Two angular contact bearings, 28 mm outside, get their preload when their outer rings are drawn together against a shoulder; this part does the drawing, and takes up to 2.3 kN of thrust from the rings. Measured from the screw's axis, the housing face is 33 wide and reaches 17.5 up, with four M4 threads at (±12.5, ±13.5); the first ring lies 1.5 mm below that face and offers a flat from 23.6 mm diameter outward, while the inner ring, 17.1 mm outside and level with it, and a 16 mm sleeve in front of the inner ring turn and must stay free. A carriage tunnel 34 wide and 18.5 above the axis passes over, and a 28 mm ball nut can come within 6.5 mm of the housing face. The yearly need is 1,000.

Preload only works if the cap rests on the ring and never on the housing. Its spigot is therefore 2 mm long against a ring 1.5 mm deep, which leaves a 0.5 mm gap under the flange for tolerances.

The spigot is 27.94 across and relieved 0.6 deep out to 23 mm, so it touches the outer ring's flat and nothing that turns. A 17 mm bore gives the sleeve 0.5 mm all round.

The plate is 33 x 35 and 5 thick, inside the tunnel and, with the gap, 1 mm short of the nut at its closest. Four M4 screws share the thrust, about 570 N each. It is milled from 6061-T6, with spigot face and flange cut in one set-up, so that they are parallel. The flange bears on nothing, but unevenly tightened screws would press the rings askew: they are tightened crosswise, in small steps, to 2 N m each, which clamps with about 2.5 kN a screw. A feeler gauge must then find the same gap under the flange all round.

The part in OpenSCAD (millimetres):

```openscad
// Bearing cap. The screw's axis is z, and y points up. The plate's outer face lies on z = 0, the spigot points to +z, and the housing face is at z = 5.5.

$fn = 96;

AXIS_Z = 34;  // height of the screw
LEAD_IN = 0.5;  // chamfer of the spigot
SPIGOT_PLAY = 0.06;  // comes off each spigot's diameter
CLEAR = [[3, 3.4], [4, 4.5], [5, 5.5]];
FIXED_BEARING_D = 28;
SUPPORT_R = 3;
BRACKET_W = 33;
BRACKET_TOP = 51.5;
SHOULDER_D = 23;
CAP_T = 5;
CAP_SPIGOT = 2;
CAP_BORE = 17;
CAP_RELIEF = 0.6;
CAP_SCREW = 4;
CAP_ACROSS = 25;
CAP_UP = 27;
CAP_H = 2 * (BRACKET_TOP - AXIS_Z);
eps = 0.01;

module rounded_rectangle(w, h, r) {
    offset(r = r)
        square([w - 2 * r, h - 2 * r], center = true);
}

module spigot() {
    r = (FIXED_BEARING_D - SPIGOT_PLAY) / 2;
    top = CAP_T + CAP_SPIGOT;
    rotate_extrude()
        polygon([
            [0, CAP_T - 1],
            [r, CAP_T - 1],
            [r, top - LEAD_IN],
            [r - LEAD_IN, top],
            [0, top]
        ]);
}

module cap() {
    difference() {
        union() {
            linear_extrude(CAP_T)
                rounded_rectangle(BRACKET_W, CAP_H, SUPPORT_R);
            spigot();
        }
        translate([0, 0, -eps])
            cylinder(d = CAP_BORE, h = CAP_T + CAP_SPIGOT + 2 * eps);
        // relieved, so that it presses the outer ring only
        translate([0, 0, CAP_T + CAP_SPIGOT - CAP_RELIEF])
            cylinder(d = SHOULDER_D, h = CAP_RELIEF + eps);
        for (x = [-1, 1] * CAP_ACROSS / 2, y = [-1, 1] * CAP_UP / 2)
            translate([x, y, -eps])
                cylinder(d = lookup(CAP_SCREW, CLEAR), h = CAP_T + 2 * eps);
    }
}

cap();
```
